Two microplates face each other in a liquid handler, the upper one upside down, with 3.3 mm between them. The upper plate's wrist hangs from a stage carriage by a flat arm. A packing piece on the left and one on the right set its height and its level from side to side.

- Nominal gap between carriage and arm: 1 mm. At assembly each side must be adjustable by 0.5 mm up or down, independently.
- On each side two M4 screws pass through the gap, 20 mm apart front to back. The two rows are 42 mm apart.
- The arm is 56 mm wide, centred between the rows, and ends 20 mm behind the carriage's centre. Nothing may stick out beyond it.
- The joint carries 0.9 kg and a forward tilting moment of about 1 N m (estimates), and must not settle with time.
- Surroundings: damp air, 15 to 30 °C.
- 80 pieces a year at the nominal size.

A strip of 304 sheet, 34 x 12 x 1 mm, does this job. Its thickness comes straight from the stock, so other heights from 0.5 to 1.5 mm are cut to the same outline from other sheet. Steel doesn't creep under the screws, as a plastic packing would, and stainless needs no coat that would add to the height.

Each strip spans both screws of its side. Front and rear then always have the same thickness, and there are no loose washers to mix up. Left and right may differ: 0.1 mm over the 42 mm between the rows tilts a 128 mm plate by 0.3 mm from end to end.

The holes are 4.5 mm, 20 mm apart. With 12 mm of width the strip reaches 27 mm from the centre, 1 mm inside the arm's edge. The corners are rounded to 2 mm. After laser cutting the strips are tumbled, because a burr would hold the joint open and upset the level.

The model, in FreeCAD:

```python
"""Wrist shim."""

import FreeCAD as App
import Part
from FreeCAD import Vector

METRIC = {2: (0.4, 2.4, 4.5), 2.5: (0.45, 2.9, 5), 3: (0.5, 3.4, 6), 4: (0.7, 4.5, 8), 5: (0.8, 5.5, 10), 6: (1, 6.6, 11)}  # pitch, clearance, counterbore


def grid(xs, ys):
    return [(x, y) for x in xs for y in ys]


PAYLOAD_HOLES = grid((-10, 10), (-21, 21))
SHIM_T = 1  # chosen from 0.5 to 1.5 at assembly: the upturned target lies level, 3.3 over the source plate


def block(x0, x1, y0, y1, z0, z1, radius=0):
    box = Part.makeBox(x1 - x0, y1 - y0, z1 - z0, Vector(x0, y0, z0))
    if radius:
        corners = [e for e in box.Edges if e.BoundBox.ZLength > (z1 - z0) / 2]
        box = box.makeFillet(radius, corners)
    return box


def holes(d, places, depth=15):
    return [Part.makeCylinder(d / 2, depth, place) for place in places]


part = block(-17, 17, -6, 6, 0, SHIM_T, 2)
part = part.cut(holes(METRIC[4][1], [Vector(x, 0, 0) for x, _ in PAYLOAD_HOLES[::2]]))

result = part
Part.show(result)
```
